This part joins the seat of a swivel armchair to its steel spindle. Measured from the spindle's axis, two wooden beams, each 80 mm wide, lie across the seat's underside with their centres 65 mm ahead and 65 mm behind, and hold M8 nuts on a 130 mm square; the spindle has a 35 mm collar that meets the part from below and a 24.7 mm spigot that rises 18 mm above the collar, and the legs' tops pass 38 mm below the beams. A sitter on the front edge loads it with 1,080 N and 279 N m of tilt, 2,000 are made a year, and it stays indoors.

Tilt is the load that matters: the front beam presses down, the rear bolts pull up, and the spindle holds the middle. I laser-cut a 160 mm square of S355 steel, 8 mm thick.

The front beam presses with 1,080 / 2 + 279 / 0.13 = 2.69 kN. Across the section through the centre hole this averages 2,690 x 65 / (135 x 8² / 6) = 121 MPa, with higher peaks near the spindle. A 5 mm plate would average 311 MPa and leave too little for those peaks.

The 25 mm hole slips over the spigot, which then stands 10 mm proud for a weld round it. Four 9 mm holes clear the M8 bolts, 15 mm from the edges, so washers sit fully on the plate. The corners are rounded to 12 mm. The plate is powder-coated once the spindle is welded in.

The model, in CadQuery:

```python
"""Seat plate."""

import cadquery as cq

BOLT_PITCH = 130
M8_CLEAR = 9
SPINDLE_D = 25
PLATE_W, PLATE_T, PLATE_R = 160, 8, 12

# Four ISO 273 clearance holes for M8 on a square
plate = (
    cq.Workplane("XY")
    .box(PLATE_W, PLATE_W, PLATE_T, centered=(True, True, False))
    .edges("|Z")
    .fillet(PLATE_R)
    .faces(">Z")
    .workplane(origin=(0, 0, PLATE_T))
    .hole(SPINDLE_D)
    .faces(">Z")
    .workplane(origin=(0, 0, PLATE_T))
    .rarray(BOLT_PITCH, BOLT_PITCH, 2, 2)
    .hole(M8_CLEAR)
)

result = plate
```
